The encoder chamber of a servo motor needs a lid that comes off for service and keeps out coolant mist to IP54.

Take the gasket plane as z = 0, with z pointing into the motor. The chamber's rim is 128.9 mm across its flat sides. Each side is 82 mm wide, and the corners between them are scooped out. A flat gasket, 0.4 mm thick when pressed, lies on the rim. Just inside it is a turned bore of 119 mm, 3 mm deep. Four M4 threads stand at (58, 35) and its three quarter turns.

The encoder, 38 mm in diameter on the axis, stands out to z = -6.5 and must not be touched. Nothing may project beyond z = -15, screw heads included. The lid carries no load except handling, but it must be earthed through its screws. We build 4,000 motors a year.

A shallow lid with screw holes, bosses and lips, 4,000 times a year, is a die casting. In A380 it needs only one facing operation, on the gasket side, and the metal allows earthing through serrated washers under the screw heads.

It is 12 mm deep with a 3 mm back, so its inside lies at z = -9 and clears the encoder by 2.5 mm. The outline follows the rim's scooped corners and is slightly larger, so the gasket is covered all round.

Four lips, each about 13 mm wide and 2.5 mm high, enter the 119 mm bore with 0.1 mm of play on the diameter. They centre the lid without a full spigot to machine.

The screw holes are cast in. Their 4.5 mm deep counterbores take a 4 mm head and a 0.5 mm washer, flush with the back. The inside has 3° of draft and the outside 1.5°.

The model, in CadQuery:

```python
"""Rear cover."""

import cadquery as cq

FRAME = 130
HALF = FRAME / 2
ARM = 41.5  # half the width of a flat side
SCOOP_R = 12
Z_COVER = -271
Z_END = -283
STOCK = 0.5  # on pressure-cast and extruded faces that are machined
LEAD = 0.5  # lead-in chamfers
COVER_SCREW_AT = (58, 35)
COVER_BORE = 8
COVER_SINK = 4.5
CLEAR = {3: 3.4, 4: 4.5, 5: 5.5}
REAR_FIT = 119
SHIELD_DRAFT, CORE_DRAFT = 1.5, 3
REAR_WALL = 4
COVER_WALL = 3
LIP_H, LIP_T, LIP_W = 2.5, 3, 14
COVER_L = Z_COVER - Z_END


def four(at):
    """A place and its three quarter turns."""
    x, y = at
    return [(x, y), (-y, x), (-x, -y), (y, -x)]


def scooped_outline(inset, edge):
    """Four flat sides with scooped corners, moved inward by inset."""
    length, width = FRAME - 2 * inset, 2 * (ARM - inset)
    inner = cq.selectors.BoxSelector((-ARM, -ARM, -1), (ARM, ARM, 1))
    return (
        cq.Sketch()
        .rect(length, width)
        .rect(width, length)
        .clean()
        .vertices(-inner)
        .fillet(edge)
        .reset()
        .vertices(inner)
        .fillet(SCOOP_R + inset)
        .reset()
    )


def chamber_outline(inset, boss_r):
    """The room inside the rear housing or cover, less the four bosses of the cover screws."""
    boss_x, boss_y = (v - boss_r for v in COVER_SCREW_AT)
    s = (
        scooped_outline(inset, 3)
        .push(four((boss_x + 15, boss_y + 15)))
        .rect(30, 30, mode="s")
        .reset()
    )
    corners = [(at, boss_r - 1) for at in four((boss_x, boss_y))]
    corners += [(at, 2.5) for at in four((HALF - inset, boss_y)) + four((boss_x, ARM - inset + 0.5))]
    for (x, y), radius in corners:
        s = s.vertices(cq.selectors.NearestToPointSelector((x, y, 0))).fillet(radius).reset()
    return s


def drafted(outline, level, depth, angle, end_r):
    """A prism that narrows as it goes down from that level, with a radius round its far end."""
    return (
        cq.Workplane("XY", origin=(0, 0, level))
        .placeSketch(outline)
        .extrude(-depth, taper=angle)
        .faces("<Z")
        .edges()
        .fillet(end_r)
    )


COVER_LIP_R = REAR_FIT / 2 - 0.05
COVER_FACE = [
    (80, 0),
    (COVER_LIP_R, 0),
    (COVER_LIP_R, LIP_H - LEAD),
    (COVER_LIP_R - LEAD, LIP_H),
    (COVER_LIP_R - LIP_T - 2, LIP_H),
]


def cover_casting():
    """The cover as it leaves the die, which parts at the rim."""
    floor = -COVER_L + COVER_WALL
    body = drafted(scooped_outline(0.2, 2), STOCK, COVER_L + STOCK, SHIELD_DRAFT, 1.2)
    body = body.cut(drafted(chamber_outline(REAR_WALL, 5.5), STOCK, STOCK - floor, CORE_DRAFT, 1))

    # four lips that centre it
    lip_length = LIP_T + 3.8
    lip = (
        cq.Workplane("XY", origin=(COVER_LIP_R - LIP_T - 0.7 + lip_length / 2, 0, floor - 0.5))
        .placeSketch(cq.Sketch().rect(lip_length, LIP_W).vertices().fillet(1.5).reset())
        .extrude(LIP_H + STOCK - floor + 0.5, taper=CORE_DRAFT)
    )
    for angle in (45, 135, 225, 315):
        body = body.union(lip.rotate((0, 0, 0), (0, 0, 1), angle))

    screw_hole = (
        cq.Workplane("XZ")
        .polyline(
            [
                (0, -COVER_L),
                (COVER_BORE / 2 + 0.15, -COVER_L),
                (COVER_BORE / 2 - 0.2, -COVER_L + COVER_SINK),
                (CLEAR[4] / 2, -COVER_L + COVER_SINK),
                (CLEAR[4] / 2 + 0.5, STOCK),
                (0, STOCK),
            ]
        )
        .close()
        .revolve(360, (0, 0, 0), (0, 1, 0))
    )
    for x, y in four(COVER_SCREW_AT):
        body = body.cut(screw_hole.translate((x, y, 0)))
    return body


machined = (
    cq.Workplane("XZ")
    .polyline([*COVER_FACE, (COVER_FACE[-1][0], 10), (COVER_FACE[0][0], 10)])
    .close()
    .revolve(360, (0, 0, 0), (0, 1, 0))
)

result = cover_casting().cut(machined)
```
